Ten of these small clamps are needed a year. Each holds a 3 mm sensor lead on a baking machine's frame, so that the lid's movement does not tug at the plug behind it.

- It turns on an M3 screw, the datum, and rests on a round boss 18 mm across.
- The lead runs straight past the screw. It lies against a fixed lip whose face is 14.7 mm from the screw's axis, 10 mm long and 6 mm high above the boss.
- The lead must be laid in from the side, with its plug already fitted.
- It must hold without cutting the lead's jacket, and open again for service.

An eccentric disc does this with one screw. The disc has a radius of 15 mm and its centre lies 5 mm from the pivot, so turning it moves its edge toward the lip. In the clamped position 2.7 mm is left there, which presses a 3 mm lead by 0.3 mm over a smooth, round edge.

One side is cut flat, 5 mm from the pivot. Turned to face the lip, the flat leaves 9.7 mm, and the lead drops in from the side without being threaded through. Tightening the M3 screw then locks the cam at whatever angle grips.

It is 6 mm thick, flush with the lip. I print it in PA12, which is kind to the jacket and needs no tool for ten pieces. A 2 mm hole goes through it beside the pivot.

The model, in build123d:

```python
"""Cleat cam."""

from build123d import *

CLEAR = {3: 3.4, 4: 4.5, 5: 5.5, 6: 6.6}
CAM_T = 6
CAM_R = 15
CAM_HOLE = (7, 5)

with BuildPart() as cam:
    with BuildSketch():
        with Locations((4, -3)):
            Circle(CAM_R)
        with Locations((-5, 0)):
            Rectangle(CAM_R, 3 * CAM_R, align=(Align.MAX, Align.CENTER), mode=Mode.SUBTRACT)
        Circle(CLEAR[3] / 2, mode=Mode.SUBTRACT)
        with Locations(CAM_HOLE):
            Circle(1, mode=Mode.SUBTRACT)
    extrude(amount=CAM_T)

result = cam.part
```
